Behind each idler of a rubber-tracked machine, a coil spring is caged on a threaded rod. The fixed end of the spring needs a seat.

- The spring is 90 mm outside, of 16 mm wire. It presses with 6.35 kN as fitted and 11.2 kN at full recoil.
- An M16 rod runs through the middle. Its nut, 24 mm across flats, backs the seat on the side away from the spring.
- A stop tube, 52 mm outside and 47 mm inside, stands on the spring's side, centred on the rod. It takes the blow at the end of the recoil.
- The side plates around it are 116 mm apart.
- Mud reaches it.
- Yearly need: 400.

The spring presses on a ring of 74 mm mean diameter while the nut supports only the middle, so the seat works as a dished washer. Across a diameter, half the load bends it: 5.6 kN × 17 mm / (72.5 × 10² / 6) = about 80 MPa at 10 mm thick. That is the mean over the section. A dished washer is stressed most at the edge of its hole: with 27 mm from the nut's bearing ring out to the spring's, 6 × 11.2 kN × 27 mm / (2π × 8.75 × 10² × ln(45 / 8.75)) = about 200 MPa. S355 yields at 355 MPa, so some 150 MPa are left there for the blow through the stop tube; a harder blow yields that edge first, while the section as a whole still has a good reserve.

The outside is 90 mm, the same as the spring, so the whole wire is backed and 13 mm stays free to each side plate. The 17.5 mm hole passes the M16 rod freely.

A plain disc with one hole is quickest to cut by laser. It has no spigot: the stop tube is welded to its face and guides the spring from inside.

CAD program (build123d, mm):

```python
"""Spring seat."""

from build123d import *

LEAD_IN = 0.8
CLEAR = {3: 3.2, 4: 4.5, 6: 6.6, 8: 9, 10: 11, 12: 13.5, 16: 17.5}
SPRING_D = 90
SPRING_SEAT_T = 10


def steps(start, rows, lead=LEAD_IN):
    """The outline (r, z) of a row of (diameter, z where it ends), chamfered at both ends; a bore has a negative lead."""
    points, z = [], start
    for d, end in rows:
        points += [(d / 2, z), (d / 2, end)]
        z = end
    (r0, z0), (r1, z1) = points[0], points[-1]
    first = [(r0 - lead, z0), (r0, z0 + abs(lead))] if r0 and lead else points[:1]
    last = [(r1, z1 - abs(lead)), (r1 - lead, z1)] if r1 and lead else points[-1:]
    return first + points[1:-1] + last


def half_section(outside, bore=None):
    bore = bore or [(0, outside[0][1]), (0, outside[-1][1])]
    with BuildSketch(Plane.XZ) as section:
        Polygon(*outside, *bore[::-1], align=None)
    return section.sketch


def spindle(start, rows, bore=None, lead=LEAD_IN):
    """The half section of a stepped round piece; bore is one diameter, or rows like the outside's."""
    if isinstance(bore, (int, float)):
        bore = [(bore, rows[-1][1])]
    return half_section(steps(start, rows, lead), bore and steps(start, bore, -lead))


bore = CLEAR[16]
outside = SPRING_D
width = SPRING_SEAT_T
lead = 0.0

with BuildPart() as ring:
    revolve(spindle(0, [(outside, width)], bore, lead), Axis.Z)

result = ring.part
```
